A robot's base is lifted by a fork truck through two box-shaped pockets. This piece closes the underside of one pocket.

Datum: the outer face of the upright bracket is x = 0, the middle of the pocket's length is y = 0, and the underside is z = 0. The bracket is 6 mm thick and runs from y −152 to +152. Opposite it, a folded channel of 4 mm sheet ends in an edge at x = 135, from y −195 to +195, with its underside at z = 0. The pocket must stay a closed, rigid box once joined.

The tine lifts on the roof, not here. That pulls this piece away from the bracket with 0.9 kN, twice that over bumps. Tines will also knock and scrape it. It stands in outdoor yards. We need 800 a year.

The piece is a tie between two edges of different length. The pull itself is trivial: 1.8 kN over 304 by 4 mm is 1.5 MPa. Bending counts for more, because the welds make the pocket a stiff frame. The roof lies 110 mm above this piece, and the channel's outer wall stands 165 mm from the bracket. A pull of 1.8 kN then means 2.4 kN on the roof, 82 mm out. Half of that goes to the outer wall, and roof and floor carry it back to the bracket, 0.6 kN each. This bends the floor's ends with 0.6 kN × 82 mm = 49 N m, about 60 MPa in a section of 304 by 4 mm, or a quarter of the yield strength of S235. So the thickness follows the joint and the knocks, and 4 mm S235 matches the channel's edge for an even weld.

The flat blank is laser-cut and needs no bend. It is 304 mm long at the bracket and widens over the first 40 mm to 390 mm, then runs straight to the channel at x = 135. Both welds therefore run the full length of their neighbours, and no free corner stands beside the bracket.

The cut edges are broken by 0.3 mm, except the one at x = 135, which stays square to butt against the channel. Paint on the finished pocket keeps the weather off until tines scrape it away; bare spots must be touched up, or they rust.

The part in CadQuery (millimetres):

```python
"""Pocket floor."""

import cadquery as cq

BREAK = 0.3  # chamfer on cut edges that a hand meets

POCKET_L = 390
POCKET_T = 4
BRACKET_L = 304
POCKET_SLANT, POCKET_SEAM = 40, 135

half = [(0, BRACKET_L / 2), (POCKET_SLANT, POCKET_L / 2), (POCKET_SEAM, POCKET_L / 2)]

floor = (
    cq.Workplane("XY")
    .polyline(half + [(u, -v) for u, v in half[::-1]])
    .close()
    .extrude(POCKET_T)
    .edges("#Z")
    .edges("not >X")
    .chamfer(BREAK)
)

result = floor
```
